Users connect hoses to a laboratory chiller by drawing a loose hose barb into a port, and this nut does the drawing. The port has an M16x1 male thread over the first 10 mm behind its mouth and a flange 12 mm behind it; the barb seats in the mouth on a 60° cone, has a back shoulder of 14.6 mm diameter that ends up 3.5 mm outside the mouth, and behind it a tail with ridges of 12.8 mm. The joint holds water-glycol at 0.6 bar and up to 70 °C, must stand a 100 N tug on the hose, and is undone often with a spanner. At four to a unit, 6,000 nuts are used a year.

The nut must slip over the barb's tail yet catch its shoulder. That fixes the eye between 12.8 and 14.6 mm, and I take 13 mm. The shoulder then bears on a ring of π/4 x (14.6² - 13²) = 35 mm². Pressure adds at most 8 N to the tug, so the two put about 3 MPa on the ring, on top of the tightening force.

The nut reaches 9 mm over the port, which engages about eight turns of thread and stops 3 mm short of the flange. So it always tightens on the cone, never on the flange. Between thread and shoulder a relief of 16.4 mm diameter gives the threading tool room to run out.

I turn it from hexagon bar of 20 mm across flats, so the spanner faces need no milling. That leaves 1.8 mm of wall at the relief. Stainless 303 cuts freely and resists the coolant. But the port and the barb are of 303 too, and dry threads of this steel can gall and seize when they are often tightened and undone. So the nut's thread and shoulder get a film of anti-seize grease at assembly, renewed when it wears off. The corners are chamfered at both ends, as the nut is often turned by hand first.

The part in build123d (millimetres):

```python
"""Union nut."""

from build123d import *

THREAD_D = 16
UNION_HEX = 20
UNION_ENDS, UNION_RELIEF, UNION_CHAMFER, UNION_EYE = (-9, 6), (16.4, 1, 3.5), (9.8, 11.8), 13


def turned(*half_section, mode=Mode.ADD):
    with BuildSketch(Plane.XZ) as section:
        Polygon(*half_section)
    revolve(section.sketch, Axis.Z, mode=mode)


def hexagon(flats, start, end, mode=Mode.ADD):
    with BuildSketch(Plane.XY.offset(start)) as section:
        RegularPolygon(flats / 2, 6, major_radius=False)
    extrude(section.sketch, end - start, mode=mode)


(mouth, back), (relief, start, shoulder), (inner, outer), r = UNION_ENDS, UNION_RELIEF, UNION_CHAMFER, THREAD_D / 2
with BuildPart() as nut:  # thread and shoulder get anti-seize grease at assembly
    turned((r, mouth), (inner, mouth), (outer, mouth + 1), (outer, back - 1), (inner, back), (UNION_EYE / 2, back),
           (UNION_EYE / 2, shoulder), (relief / 2, shoulder), (relief / 2, start), (r, start))
    hexagon(UNION_HEX, mouth, back, Mode.INTERSECT)

result = nut.part
```
